Behind its brush, a 5 kg robot vacuum needs its underside closed round a wet mop. Rugs must not catch on it as it drives forward.

Datum: floor below the axle's middle; x right, y forward, z up, mm.
- Chassis: deck z 24; bosses end at z 21 at (±29.5, −143) and (−81, −76.5); 2.9 screws, heads 5.5.
- Shell skirt: inside radius 173.
- Front cover: underside z 11 to radius 142, then rising 16.3°; it ends at y −38 outside x ±111, at y 10 inside.
- Mop bay, dripping: x −66 to the right rim, y −125 to −48, square in its corners; the mop carriage in it has its rear left corner cut 7 × 12.
- Room for the brush module: x ±97, down to y −8.5.
- Room for the wheels: x ±102 to 130, down to y −40.5.
- Dirty tank, pulled out backward: sumps Ø23 at (±43, −155), and a band beyond radius 162 between them.
- Drop sensor: 29 × 9 at (−137, −83), turned −59°.
- Shell screws: (±78.5, −142).
- 300,000 a year.

The cover carries on the front cover's dish with a 2.2 mm wall, moulded in PC-ABS for its toughness. The mop bay runs out at the right rim, so what remains is a C round it.

Two long edges face forward and could catch a rug. Behind the brush the edge is bevelled over 5 mm, rising 2 mm; behind the mop over 6 mm, rising 3 mm. The wall is backed up inside, so that it keeps 2.0 mm there.

Water drips in the bay. A collar 1.8 mm thick follows the bay's edge up to the deck and keeps drips out of the space between cover and chassis. At the rear left, opening and collar run square into the corner at (−66, −125), as the chassis's bay does: if they cut the corner like the mop carriage, a hole of about 5 × 8 mm would stay open behind it. The bevel behind the mop therefore starts at x −66. The notches for the tank's sumps are open to the rear, because the tank leaves that way. Four screws hold the cover, with their heads in wells up to 8 mm deep. The three at the left and rear alone would leave the C's front arm free over 230 mm, from the bay's left edge to the right rim: with about 900 mm⁴ and 2300 MPa, 5 N at its end would pull it down 5 × 230³ / (3 × 2300 × 900) = 10 mm, and a rug could catch on the step. The fourth, at (86, −28), leaves 82 mm free. The arm is narrower there, with about 550 mm⁴, and the same 5 N pull its end down 5 × 82³ / (3 × 2300 × 550) = 0.7 mm, at a rim that lies 9 mm above the flat of the belly. To the left of this screw the collar bears on the deck, so that the arm can't tilt about it. A pump stands on the deck above, so the screw's seat lies at z 15 and the screw ends at z 24.5, within the 2.5 mm deck. The chassis's designer is asked for a boss there, Ø6.2 and down to z 17, with a 2.3 mm hole up to z 25. Openings clear the drop sensor and the two shell screws, and there is a 2.5 mm hole at (−85, −86).

The model, in CadQuery:

```python
"""Rear bottom cover."""

from math import radians, tan
import cadquery as cq


def both(*points):
    """The points and their mirror images about x = 0."""
    return [(side * x, y) for x, y in points for side in (1, -1)]


DRAFT = 0.6
SCREW_CLEAR = 3.3
BELLY, BELLY_R, BELLY_SLOPE, COVER_WALL = 11, 142, 16.3, 2.2
COVER_REAR_R = 172.5
COVER_SEAM = -38
DECK = 24
TOWERS = both((78.5, -142))
TOWER_BORE = 7.6
REAR_SCREWS = [*both((29.5, -143)), (-81, -76.5)]
COVER_SEAT = 19
ARM_SCREW, ARM_SEAT = (86, -28), 15  # it holds the front arm, and sits lower to end within the deck, under a pump
CLIFFS = [(45, 150.5, -17), (-45, 150.5, 17), (155, 34, -83), (-155, 34, 83), (-137, -83, -59)]
CLIFF_L = 29
CLIFF_W = 9
WELL_X = (101, 143.6)
WELL_Y = (-41, 80)
WELL_STEP = (130, -22)
BRUSH_OPENING = (-97, 97, -8.5, 64)
BAY_X = -66
BAY_Y = (-125, -48)
SUMP = (43, -155)
SUMP_D = 23


def block(x0, x1, y0, y1, start, end, draft=0):
    centre = ((x0 + x1) / 2, (y0 + y1) / 2, start)
    return cq.Workplane("XY", origin=centre).rect(x1 - x0, y1 - y0).extrude(end - start, taper=draft)


def discs(d, centres, start, end, draft=0):
    return cq.Workplane("XY", origin=(0, 0, start)).pushPoints(centres).circle(d / 2).extrude(end - start, taper=draft)


def prism(corners, height):
    return cq.Workplane("XY").polyline(corners).close().extrude(height)


def belly_at(radius):
    return BELLY + (radius - BELLY_R) * tan(radians(BELLY_SLOPE))


def belly_solid(lift=0, top=40):
    return (
        cq.Workplane("XZ")
        .polyline([
            (0, BELLY + lift),
            (BELLY_R - 0.14 * lift, BELLY + lift),
            (180, belly_at(180) + 1.04 * lift),
            (180, top),
            (0, top),
        ])
        .close()
        .revolve(360, (0, 0, 0), (0, 1, 0))
    )


def bay(more, draft=DRAFT):
    """Square in its corners, like the chassis's bay above it."""
    return block(BAY_X - more, 200, BAY_Y[0] - more, BAY_Y[1] + more, BELLY, DECK, draft)


def wedge(x0, x1, y, wide, rise, lift):
    return (
        cq.Workplane("YZ", origin=(x0, 0, 0))
        .polyline([
            (y - wide, BELLY - 1),
            (y + 1, BELLY - 1),
            (y + 1, BELLY + lift + rise * (1 + 1 / wide)),
            (y - wide, BELLY + lift),
        ])
        .close()
        .extrude(x1 - x0)
    )


# bevels lead rugs under the edges behind brush and mop: x from and to, the edge's y, width, rise
bevels = [(*BRUSH_OPENING[:3], 5, 2), (BAY_X, 90, BAY_Y[0], 6, 3)]

# The dished belly, with what stands on its inside, and wells for its screws
cover = belly_solid().cut(belly_solid(COVER_WALL, 50))
raised = [
    bay(2),
    discs(10.4, [ARM_SCREW], BELLY, ARM_SEAT + 2, DRAFT),
    *[wedge(x0 - 1.5, x1 + 1.5, *bevel, COVER_WALL) for x0, x1, *bevel in bevels],
    *[discs(10.4, [screw], BELLY, COVER_SEAT + 2, DRAFT) for screw in REAR_SCREWS],
]
for body in raised:
    cover = cover.union(body.intersect(belly_solid(1)))
for screws, seat in ((REAR_SCREWS, COVER_SEAT), ([ARM_SCREW], ARM_SEAT)):
    cover = cover.cut(discs(7, screws, BELLY, seat, DRAFT))
    cover = cover.cut(discs(SCREW_CLEAR, screws, seat, DECK))

# the outline: round at the rear, and clear of the front cover
seam, front, side = COVER_SEAM - 0.3, 10 - 0.3, WELL_X[0] + 10
front_cover_area = prism(
    [(-200, 200), (-200, seam), (-side, seam), (-side, front), (side, front), (side, seam), (200, seam), (200, 200)], 40
)
cover = cover.intersect(cq.Workplane("XY").circle(COVER_REAR_R).extrude(40).cut(front_cover_area))

cover = cover.cut(bay(0.2))
for x0, x1, *bevel in bevels:
    cover = cover.cut(wedge(x0, x1, *bevel, 0))

# wheel openings
(x0, x1), (xs, ys), y0, y1 = (102, 143.2), WELL_STEP, WELL_Y[0] + 0.5, 43
corners = [(x0, y0), (xs, y0), (xs, ys), (x1, ys), (x1, y1), (x0, y1)]
cover = cover.cut(prism(corners, 30)).cut(prism([(-x, y) for x, y in corners], 30))

cover = cover.cut(block(*BRUSH_OPENING, 0, 30))

for x, y, angle in CLIFFS:
    cliff = (
        cq.Workplane("XY")
        .rect(CLIFF_L + 2 * 0.8, CLIFF_W + 2 * 0.8)
        .extrude(30)
        .edges("|Z")
        .fillet(2 + 0.8)
        .rotate((0, 0, 0), (0, 0, 1), angle)
        .translate((x, y, 0))
    )
    cover = cover.cut(cliff)

# Where the dirty tank's two sumps and the band between them hang through the belly
sump_d = SUMP_D + 2 * 0.6
band = block(-SUMP[0], SUMP[0], -190, -140, 0, 30).cut(cq.Workplane("XY").circle(162 - 0.6).extrude(30))
sumps = cq.Workplane("XY").pushPoints(both((SUMP[0], SUMP[1] - 15))).slot2D(30 + sump_d, sump_d, 90).extrude(30)
cover = cover.cut(band).cut(sumps)

cover = cover.cut(discs(TOWER_BORE + 3, TOWERS, 0, 30))
cover = cover.cut(discs(2.5, [(-85, -86)], BELLY, DECK))

result = cover
```
